The lowest of a serving robot's three trays carries 13.3 kg of dishes. The datum is the robot's centre line at the tops of four steel posts, x forward.

The posts are 12 mm across and 88 tall, stand at (110, ±150) and (−100, ±150), and have M4 threads in their tops. Each is held from below by an M6 screw in a 6.6 mm hole. Between x = −50 and 40 the pillars' faces lie at y = ±202. Because the robot turns on the spot among chairs, nothing may reach outside a 620 mm circle about the datum.

A flat area of 400 × 340 mm must be usable. A loose 2 mm mat will lie on the tray, so nothing may stand up under it. Dishes must not slide off when the robot brakes at 1.5 m/s². Sauce and daily wiping are certain. The tray comes off for service. Yearly need: 1,000.

A flat floor with low rims is bent sheet: laser-cut aluminium, folded and powder-coated, with no tool of its own.

At 480 × 400 mm it leaves 2 mm to each pillar. Square corners would reach 312 mm from the centre and break the circle; a 70 mm radius brings that to 284. The four rims are separate and the corners stay open, so nothing needs welding. They rise 16 mm, which leaves 11 above the mat. Beside and behind the pillars, from x = −150 to 30, the side rims' bends are cut away over 180 mm.

The sheet is 3 mm thick because the M4 countersinks are 2.1 mm deep and would break through 2 mm. Taken as a strip across the 300 mm between posts, it sags about 0.6 mm under 130 N. The 4.8 mm holes only let the screws through: countersunk heads centre themselves, and one held 0.3 mm aside would stand up to 0.3 mm proud. The posts have that much play in their holes below, but the screws draw them into line: bending a steel post 0.3 mm at its top takes about 280 N, and an M4 screw tightened to 1.5 N m pulls with about 1,900 N. So the heads lie flush and leave the mat flat.

The part in CadQuery (millimetres):

```python
"""Low tray."""

import cadquery as cq

SIDES = (1, -1)  # left, right
WIDE = {3: 3.6, 4: 4.8, 5: 5.8, 6: 7}  # ISO 273 coarse
LOW_TRAY = (480, 400)
TRAY_T = 3
TRAY_R = 70
TRAY_RIM = 16
RIM_SLOT = (-150, 30)  # over this length of the robot the side rims' bends are cut away


def paired(*spots):
    """Each (x, y), left and right."""
    return [(x, s * y) for x, y in spots for s in SIDES]


TRAY_POSTS = paired((110, 150), (-100, 150))


def bent(plane, across, along, t, r):
    """A sheet with both ends bent up into rims, inside radius r."""
    x, bend = across / 2, r + t
    return (
        cq.Workplane(plane)
        .moveTo(-x, TRAY_RIM)
        .lineTo(-x, bend)
        .tangentArcPoint((-x + bend, 0), relative=False)
        .lineTo(x - bend, 0)
        .tangentArcPoint((x, bend), relative=False)
        .lineTo(x, TRAY_RIM)
        .lineTo(x - t, TRAY_RIM)
        .lineTo(x - t, bend)
        .tangentArcPoint((x - bend, t), relative=False)
        .lineTo(-x + bend, t)
        .tangentArcPoint((-x + t, bend), relative=False)
        .lineTo(-x + t, TRAY_RIM)
        .close()
        .extrude(along / 2, both=True)
    )


length, width = LOW_TRAY
tray = (
    cq.Workplane("XY")
    .rect(length, width)
    .extrude(TRAY_T)
    .edges("|Z")
    .fillet(TRAY_R)
    # room for the rims' bends, with a relief at each end
    .pushPoints([(-length / 2, 0), (length / 2, 0)])
    .rect(5 * TRAY_T, width - 2 * TRAY_R + 2 * TRAY_T)
    .cutBlind(TRAY_T)
    .pushPoints([(0, -width / 2), (0, width / 2)])
    .rect(length - 2 * TRAY_R + 2 * TRAY_T, 5 * TRAY_T)
    .cutBlind(TRAY_T)
)
for plane, across, along in (("XZ", length, width), ("YZ", width, length)):
    tray = tray.union(bent(plane, across, along - 2 * TRAY_R, TRAY_T, TRAY_T + 1))

# the rims' upper corners
tray = tray.edges(">Z").filter(lambda e: e.Length() < TRAY_T + 1).fillet(2)

slots = (
    cq.Workplane("XY")
    .pushPoints(paired((sum(RIM_SLOT) / 2, width / 2)))
    .box(RIM_SLOT[1] - RIM_SLOT[0], 5 * TRAY_T, 5 * TRAY_T)
)
result = (
    tray.cut(slots)
    .copyWorkplane(cq.Workplane("XY", origin=(0, 0, TRAY_T)))
    .pushPoints(TRAY_POSTS)
    .cskHole(WIDE[4], 9, 90)  # ISO 10642 M4
)
```
